Job: carry a plotter pen up and down inside the holder of a drawing robot, so that the nib follows the paper and survives if the arm sinks. Depths are from the robot's tool face, with the sleeve in its lowest position.

Requirements:

- Slide 12 mm without lubricant in a 20 mm H7 bore that ends at 148 mm depth, flush with the sleeve.
- Stop at both ends, and don't turn, by means of a slot in the holder's wall. It is 5.7 mm wide, with end centres at 42 and 77 mm, and starts 10 mm from the axis. Anything in it must be fitted from outside.
- Take the lower end of a spring, 11.9 mm inside and 13.5 mm outside, at 42 mm depth; under 3 N.
- Hold a pen of 10 mm diameter and 82 mm length with its tip at 166 mm.
- Let the pen be changed through a 5 mm hole opposite the slot, at 125 mm.
- 300 a year.

A light spring has to move this sleeve, so friction matters most. Acetal slides dry on metal, and at 300 a year it is simply turned.

It is 19.94 mm across, but only on an 8 mm land at each end; between them it is relieved by 0.25 mm a side. Two lands far apart keep the pen from tilting, and the waist leaves room for fine dust.

The pen's 10.1 mm bore is 64 mm deep, which puts the tip at 166 mm. Above it the sleeve is solid, and there two M3 screws go in through the slot. They sit on flats 8 mm from the axis, so their 3 mm heads stand 1 mm past the bore, into the slot. The one at 77 mm depth rests on the slot's lower end; the one at 54 mm meets the upper end after 12 mm. The pair stops rotation.

A peg 3 mm high and 11.1 mm across centres the spring. An M2 set screw clamps the pen, with two diameters of thread in the plastic.

CAD program (build123d, mm):

```python
"""Pen sleeve."""

import math
from functools import cache
from build123d import *

LEAD_IN = 0.5
PITCH = {2: 0.4, 3: 0.5, 4: 0.7, 6: 1, 8: 1.25}
INPUT_SCREW = (3, 8)
HOLDER_LONG = 148
HOLDER_BORE = 20
HOLDER_SLOT = (42, 77)
SLEEVE_TOP, SLEEVE_FLAT, PEN_TRAVEL = 42, 8, 12
SLEEVE_PLAY, SLEEVE_LAND, SLEEVE_RELIEF, PEN_LEAD_IN = 0.06, 8, 0.25, 1.5  # it is guided on a land at each end
PEN_D = 10
PEN_SEAT = 84
PEN_CLAMP = 125
PEN_THREAD, SET_SCREW_LONG = 2, 4  # two diameters in the acetal sleeve
SPRING_D = 13.5
SPRING_WIRE = 0.8
UP, DOWN = (Align.CENTER, Align.CENTER, Align.MIN), (Align.CENTER, Align.CENTER, Align.MAX)


def half_section(points, plane=Plane.XZ):
    """The sketch of a turned shape, from its corners as (radius, height); a third number rounds a corner."""
    with BuildSketch(plane) as sketch:
        with BuildLine():
            Polyline([point[:2] for point in points], close=True)
        make_face()
        for r, z, radius in (point for point in points if len(point) > 2):
            fillet(sketch.vertices().sort_by_distance((r, z, 0))[0], radius)
    return sketch.sketch


@cache
def tapped_hole(m, deep):
    """A blind thread from z = 0 downward, drilled two pitches deeper."""
    with BuildPart() as hole:
        Cylinder(m / 2, deep, align=DOWN)
        Cylinder(round(m - PITCH[m], 1) / 2, deep + 2 * PITCH[m], align=DOWN)
    return hole.part


def pen_sleeve_outline():
    """Measured from the tool face, like the holder."""
    r, bore, seat = (HOLDER_BORE - SLEEVE_PLAY) / 2, PEN_D / 2 + 0.05, SPRING_D / 2 - SPRING_WIRE - 0.4
    waist, upper, lower, mouth = r - SLEEVE_RELIEF, -SLEEVE_TOP - SLEEVE_LAND, SLEEVE_LAND - HOLDER_LONG, bore + PEN_LEAD_IN * math.tan(math.radians(30))
    return [(0, 3 - SLEEVE_TOP), (seat, 3 - SLEEVE_TOP), (seat, -SLEEVE_TOP), (r - LEAD_IN, -SLEEVE_TOP), (r, -SLEEVE_TOP - LEAD_IN), (r, upper), (waist, upper - 1),
            (waist, lower + 1), (r, lower), (r, -HOLDER_LONG), (mouth, -HOLDER_LONG), (bore, PEN_LEAD_IN - HOLDER_LONG), (bore, -PEN_SEAT), (0, -PEN_SEAT)]


GUIDE_SCREWS = [Location(Plane((SLEEVE_FLAT, 0, -z), x_dir=(0, 0, 1), z_dir=(1, 0, 0))) for z in (HOLDER_SLOT[0] + PEN_TRAVEL, HOLDER_SLOT[1])]
PEN_SCREW = Location(Plane((-PEN_D / 2 - SET_SCREW_LONG, 0, -PEN_CLAMP), x_dir=(0, 0, 1), z_dir=(-1, 0, 0)))

with BuildPart() as sleeve:
    revolve(half_section(pen_sleeve_outline()), Axis.Z)
    with Locations(*GUIDE_SCREWS):
        Cylinder(3, 3, align=UP, mode=Mode.SUBTRACT)
        add(tapped_hole(3, INPUT_SCREW[1] + 1), mode=Mode.SUBTRACT)
    with Locations(PEN_SCREW):
        Hole(PEN_THREAD / 2, SET_SCREW_LONG + 1)

result = sleeve.part
```
